We need a seat that carries a rolling glass ball under a small robot and passes its load, 53 N at most, into the floor panel above.

All heights run down from that panel's flat underside, in mm, on the ball's centre line. The ball is 16 in diameter with its centre at 13. It is to run on the inner edge of a bought PTFE washer, 12 outside, 6.4 inside and 1.6 thick, which the seat must hold central.

The seat drops into a round housing from above: 18.2 wide down to 1.2, then narrowing at 45° to a 16.5 bore. It should lie loosely there and be shut in by the panel, with no fixing of its own. The ball brings dust and crumbs in from the table, and these mustn't pack up under it. 200 a year.

The ball touches the washer's edge at a radius of 3.2 mm, so that edge must lie at 13 − √(8² − 3.2²) = 5.67 mm. This sets the seat's height, with the washer flush in a recess 1.6 mm deep. The recess is 12.3 mm wide so that the washer drops in, and the ball keeps it there.

I print it in PETG on its flat back, with the recess facing up, so nothing needs support. The load presses straight through onto the panel. Under the washer, 53 N on about 81 mm² is 0.65 N/mm², which a print bears easily.

Outside it follows the housing with 0.2 mm of play all round: a 17.8 mm head 1 mm deep, a 45° cone and a 16.1 mm body. The cone stops it from sliding down after the ball.

A 5 mm hole through the middle gives dirt somewhere to go, away from the running edge. The upper rims have 0.3 mm chamfers, which lead the washer in.

The part in OpenSCAD (millimetres):

```openscad
// Caster seat. It follows the marble into the barrel, and its back, on z = 0, bears on the floor.

$fn = 96;

WHEEL_D = 74;
AXLE_UP = 16;
BALL_D = 16;  // a ground glass ball, within 0.1
BALL_PLAY = 0.25;  // all round the marble; printing takes up to 0.1 of it
CASTER_PLAY = 0.2;  // all round the seat
CASTER_SEAT_HEAD = [17.8, 1];  // diameter, and height to its cone
CASTER_SEAT_HOLE = 5;  // takes the dirt that the marble picks up
CASTER_RING = [12, 6.4, 1.6];  // the marble runs in the hole of an M6 PTFE washer
CASTER_RING_PLAY = 0.3;  // its recess is so much wider; the marble keeps it in
LEAD_IN = 0.3;
AXLE_Z = WHEEL_D / 2;
BOX_Z = AXLE_Z - AXLE_UP;
CASTER_BORE = BALL_D + 2 * BALL_PLAY;
BALL_DROP = BOX_Z - BALL_D / 2;
CASTER_SEAT_H = BALL_DROP - sqrt(pow(BALL_D, 2) - pow(CASTER_RING[1], 2)) / 2;

head = CASTER_SEAT_HEAD[0] / 2;
land = CASTER_SEAT_HEAD[1];
body = CASTER_BORE / 2 - CASTER_PLAY;
hole = CASTER_SEAT_HOLE / 2;
recess = (CASTER_RING[0] + CASTER_RING_PLAY) / 2;
shoulder = CASTER_SEAT_H - CASTER_RING[2];

module seat() {
    rotate_extrude()
        polygon([  // with a recess for the PTFE ring
            [hole, 0],
            [head, 0],
            [head, land],
            [body, land + head - body],
            [body, CASTER_SEAT_H - LEAD_IN],
            [body - LEAD_IN, CASTER_SEAT_H],
            [recess + LEAD_IN, CASTER_SEAT_H],
            [recess, CASTER_SEAT_H - LEAD_IN],
            [recess, shoulder],
            [hole, shoulder]
        ]);
}

seat();
```
